- Carries a toy helicopter's rotor on its drive and turns it. Pushed together and pulled apart by hand.
- Datum: top of the drive's sleeve, z up.
- Sleeve: cross-shaped socket 6 mm deep, for arms 2 mm thick and 7.5 mm over all; its pads grip 0.06 mm tight.
- Lower gear: same cross bore, 0.16 mm tight. It rests on this part by the floor of a recess 9.5 mm wide and 1.2 mm deep; its rim must clear the sleeve by 0.8 mm or more. Recess floor to back: 6.2 mm.
- Then two strips, 6.6 mm together, with round 8 mm holes.
- Then the upper gear: it grips within 2.2 mm of its back, and the axle must end below its dish, 5.2 mm up.
- 0.1 N m at most; up to 60 °C. 40,000 a year.

From the lower gear's seat the axle must reach at least 6.2 + 6.6 + 2.2 = 15.0 mm, and at most 18.0 mm. I take 17.7 mm.

A collar 8.5 mm across sits on the sleeve and fits the gear's recess. At 2.3 mm high it lifts the gear's rim 1.1 mm clear. The foot below is 5.5 mm long, so it never touches the bottom of the 6 mm socket and the collar sets the height. Overall length is 25.5 mm.

The arms are 2 mm thick and 7.5 mm over all, as the bores ask, with 0.6 mm radii in the inner corners. Both ends have a 0.4 mm chamfer all round to find the slots. Acetal slides well on the gripping pads. The axle is moulded lying down in a two-plate mould, so it needs no draft along its length and grips the same at every height.

The model, in CadQuery:

```python
"""Motor axle, z up from the end of its foot. The top of the sleeve, the brief's datum, is at z = 5.5, under the collar."""

import cadquery as cq

LEAD_IN = 0.4
CROSS, CROSS_ARM, CROSS_BLEND = 7.5, 2, 0.6
AXLE_COLLAR = 8.5
MOTOR_AXLE, MOTOR_AXLE_FOOT, MOTOR_AXLE_COLLAR = 25.5, 5.5, 2.3


def cross(span, arm, blend, length):
    """Four arms with rounded corners between them."""
    inner_corners = cq.selectors.BoxSelector((-arm, -arm, length / 4), (arm, arm, 3 * length / 4))
    return (
        cq.Workplane("XY")
        .rect(span + 1, arm)
        .extrude(length)
        .union(cq.Workplane("XY").rect(arm, span + 1).extrude(length))
        .intersect(cq.Workplane("XY").circle(span / 2).extrude(length))
        .edges(inner_corners)
        .fillet(blend)
    )


length = MOTOR_AXLE
foot = MOTOR_AXLE_FOOT
collar = MOTOR_AXLE_COLLAR

axle = cross(CROSS, CROSS_ARM, CROSS_BLEND, length).faces("<Z or >Z").edges().chamfer(LEAD_IN)

result = axle.union(cq.Workplane("XY", origin=(0, 0, foot)).circle(AXLE_COLLAR / 2).extrude(collar))
```
